- Hollow hub that turns a painting robot's second wrist body. Stations in mm along its axis, from where it crosses the previous axis at 60°.
- Driven by a 44-tooth bevel gear, module 3, 10 wide, pitch cone 60°, equal to this one; heel at 38.
- Outside: a roller bearing 140 × 156 × 8 from 54 to 62, clamped by an M140 × 1 nut behind it; a lip seal for a 146 shaft from 67 to 73.
- The body slips on from 74 to 95, bore 146.05, and bears on the end at 95. Eight M8 cone-point screws at 83 must draw it tight. A 6 mm dowel there sets its angle. A 143 × 2 O-ring seals it.
- Inside: two bearings 100 × 116 × 8, at 50 to 58 and 82 to 90, kept in by a spiral ring. They carry a hollow idler, 100 across, that sticks out at both ends and must turn clear of the gear's bore.
- Peak torque 180 N m; tooth play about 0.06.
- 600 a year.

Gear, bearing seats and body seat must run true to each other, so they are one piece. A thin ring like this would move in hardening, and its teeth would then need grinding. I turn it from steel already at 450 HB, grind the seats and mill the teeth last, held by those seats.

At 180 N m the teeth carry 180 / 0.0617 = 2,900 N, about 240 MPa at the root.

The roller bearing sits on 140 mm against the shoulder of a 146 mm land, with the nut's thread and a relief groove behind it. The land is chromed where the seal runs.

For the cone screws I turn a groove all round, 3 mm deep with chamfered flanks. The cones press on the front flank and pull the body onto the end face, so no holes have to match. A slot takes the dowel.

Both inner bearings fit one 116 mm bore. It ends in a shoulder at 50 and has the spiral ring's groove at 90.

The model, in CadQuery:

```python
"""Bend hub."""

import math
import cadquery as cq

WRIST_ANGLE = 60
WRIST_LINK = 140
CONE_TIP = 2
LEAD_IN = 1
BREAK = 0.5
PRESSURE_ANGLE = 20
SLIM, CLIP = 8, (2, 2.5, 3)  # width of the thin-section rings; retaining rings: thick, groove under the shaft's size, land


class BEVEL:
    module = 3
    addendum = 2.4
    flank = 2.4
    root = 1.25
    backlash = 0.03
    land = 0.4
    cone = 90 - WRIST_ANGLE / 2


class BEND_BEVEL:
    teeth = 44
    width = 10
    bore = 104


class ROLLER_L:
    """The crossed-roller bearing on the outside, and the parts round it."""

    bore = 140
    land = 146


RETAINER_T = 11


class HUB_RING:
    """An O-ring's groove."""

    width = 3
    depth = 1.5


HUB_LIP = 4
BEND_FACE = 62
BEND_HUB_FRONT = 95


class VEE:
    """The groove, its chamfered flanks, and the radius that the screws' points reach."""

    depth = 3
    width = 4
    flank = 2.5
    tip_r = 70.8


DOWEL_ANGLE = 270
DOWEL_SLOT = (6.1, 7, 8)  # width, depth, length; round-ended
BEND_SKIRT = BEND_FACE + RETAINER_T + 1
BEND_SCREWS_Z = BEND_SKIRT + 9


def bevel_point(gear, inward, across):
    """(radius, z) on a bevel gear whose apex is the origin and whose teeth look to +z: inward from the heel, across the pitch cone."""
    cone = math.radians(BEVEL.cone)
    along = BEVEL.module * gear.teeth / 2 / math.sin(cone) - inward
    return along * math.sin(cone) + across * math.cos(cone), -along * math.cos(cone) + across * math.sin(cone)


def bevel_rim(gear, way=1, apex=0):
    """The toothed end of a blank, from its bore over the toe to the heel."""
    (r, z), heel, slope = bevel_point(gear, gear.width, BEVEL.addendum), bevel_point(gear, 0, BEVEL.addendum), math.tan(math.radians(BEVEL.cone))
    points = [(gear.bore / 2, z - (r - gear.bore / 2) * slope), (r - BEVEL.land / slope, z - BEVEL.land), (r + BEVEL.land * slope, z - BEVEL.land), heel]
    return [(r, apex + way * z) for r, z in points]


def clip_groove(d, start, end, inside=False):
    r, floor = d / 2, (d + CLIP[1] * (1 if inside else -1)) / 2
    return [(r, start), (floor, start), (floor, end), (r, end)]


def hub_groove(front):
    """For the O-ring between a hub and its body, as met from the hub's front."""
    r, start, end = ROLLER_L.land / 2, front - HUB_LIP, front - HUB_LIP - HUB_RING.width
    return [(r, start), (r - HUB_RING.depth, start), (r - HUB_RING.depth, end), (r, end)]


def vee_groove(screws_z):
    """As met from the hub's front. Only its front flank touches the screws' cones."""
    r = ROLLER_L.land / 2
    start = screws_z + CONE_TIP / 2 + r - VEE.flank - VEE.tip_r
    return [(r, start, VEE.flank), (r - VEE.depth, start), (r - VEE.depth, start - VEE.width), (r, start - VEE.width, VEE.flank)]


BEND_TIP = bevel_rim(BEND_BEVEL)[-1][0]
IDLER_COLLAR = (58, WRIST_LINK - 58)
BEND_HUB = [*bevel_rim(BEND_BEVEL, -1), (BEND_TIP, 47), (70, 47, BREAK), *clip_groove(ROLLER_L.bore, BEND_FACE - SLIM - CLIP[0], BEND_FACE - SLIM), (70, BEND_FACE), (73, BEND_FACE),
            *reversed(hub_groove(BEND_HUB_FRONT) + vee_groove(BEND_SCREWS_Z)), (73, BEND_HUB_FRONT, LEAD_IN), (58, BEND_HUB_FRONT, BREAK), *clip_groove(116, IDLER_COLLAR[1] + SLIM + CLIP[0], IDLER_COLLAR[1] + SLIM, True),
            (58, IDLER_COLLAR[0] - SLIM), (55.5, IDLER_COLLAR[0] - SLIM), (55.5, 46), (BEND_BEVEL.bore / 2, 46)]


def dowel_slot(z):
    width, depth, length = DOWEL_SLOT
    return (
        cq.Workplane("YZ", origin=(ROLLER_L.land / 2 - depth, 0, z))
        .slot2D(length, width, 90)
        .extrude(depth + 1)
        .rotate((0, 0, 0), (0, 0, 1), DOWEL_ANGLE)
    )


def sketch(points, plane="XZ"):
    """A closed outline through (u, v) or (u, v, chamfer)."""
    outline = []
    for i, (u, v, *corner) in enumerate(points):
        here = cq.Vector(u, v, 0)
        if not corner:
            outline.append(here)
            continue
        before, after = [
            here + (cq.Vector(other[0], other[1], 0) - here).normalized() * corner[0]
            for other in (points[i - 1], points[(i + 1) % len(points)])
        ]
        outline += [before, after]
    return cq.Workplane(plane).polyline([(p.x, p.y) for p in outline]).close()


def half_tooth(module, teeth, r, play, shift=0):
    """Half the angle that an involute tooth takes at a radius."""
    angle = math.radians(PRESSURE_ANGLE)
    pitch, thick = module * teeth / 2, module * (math.pi / 2 + 2 * shift * math.tan(angle)) - play
    involute = lambda radius: math.tan(a := math.acos(min(pitch * math.cos(angle) / radius, 1))) - a
    return thick / 2 / pitch + involute(pitch) - involute(r)


def bevel_flank(gear, inward, across):
    """Half the width of a bevel gear's tooth gap, on the involute of its back cone."""
    cone = math.radians(BEVEL.cone)
    module = 2 * bevel_point(gear, inward, 0)[0] / gear.teeth
    virtual = gear.teeth / math.cos(cone)
    r = module * virtual / 2 + across
    return r * (math.pi / virtual - half_tooth(module, virtual, r, BEVEL.backlash))


def bevel_root(gear, inward):
    """The centre (beside, across) of the root's fillet, where it meets the flank without a step."""
    lean = math.atan(bevel_flank(gear, inward, 0.5 - BEVEL.flank) - bevel_flank(gear, inward, -0.5 - BEVEL.flank))
    return max(bevel_flank(gear, inward, -BEVEL.flank) - BEVEL.root * math.cos(lean), 0.03), BEVEL.root * math.sin(lean) - BEVEL.flank


def bevel_gaps(gear, at=cq.Location()):
    """The tooth gaps of a bevel gear; one lies on +x."""
    def across(inward):
        def place(y, h):
            r, z = bevel_point(gear, inward, h)
            return cq.Vector(r, y, z)

        (y, h), high, edges = bevel_root(gear, inward), BEVEL.addendum + 0.3, []
        for side in (-1, 1):
            flank = [place(side * bevel_flank(gear, inward, a), a) for a in (high, 0, -BEVEL.flank)]
            edges += [
                cq.Edge.makeThreePointArc(*flank),
                cq.Edge.makeThreePointArc(flank[2], place(side * (y + 0.6 * BEVEL.root), h - 0.8 * BEVEL.root), place(side * y, h - BEVEL.root)),
            ]
        floor = cq.Edge.makeLine(edges[1].endPoint(), edges[3].endPoint())
        lid = cq.Edge.makeLine(edges[2].startPoint(), edges[0].startPoint())
        return cq.Wire.assembleEdges([edges[0], edges[1], floor, edges[3], edges[2], lid])

    gap = cq.Solid.makeLoft([across(-4), across(gear.width + 0.5)], True)
    return [gap.moved(at * cq.Location((0, 0, 0), (0, 0, 1), 360 * k / gear.teeth)) for k in range(gear.teeth)]


FLIP = cq.Location((0, 0, 0), (1, 0, 0), 180)

result = (
    sketch(BEND_HUB)
    .revolve(360, (0, 0, 0), (0, 1, 0))
    .cut(cq.Workplane().newObject(bevel_gaps(BEND_BEVEL, FLIP)))
    .cut(dowel_slot(BEND_SCREWS_Z))
)
```
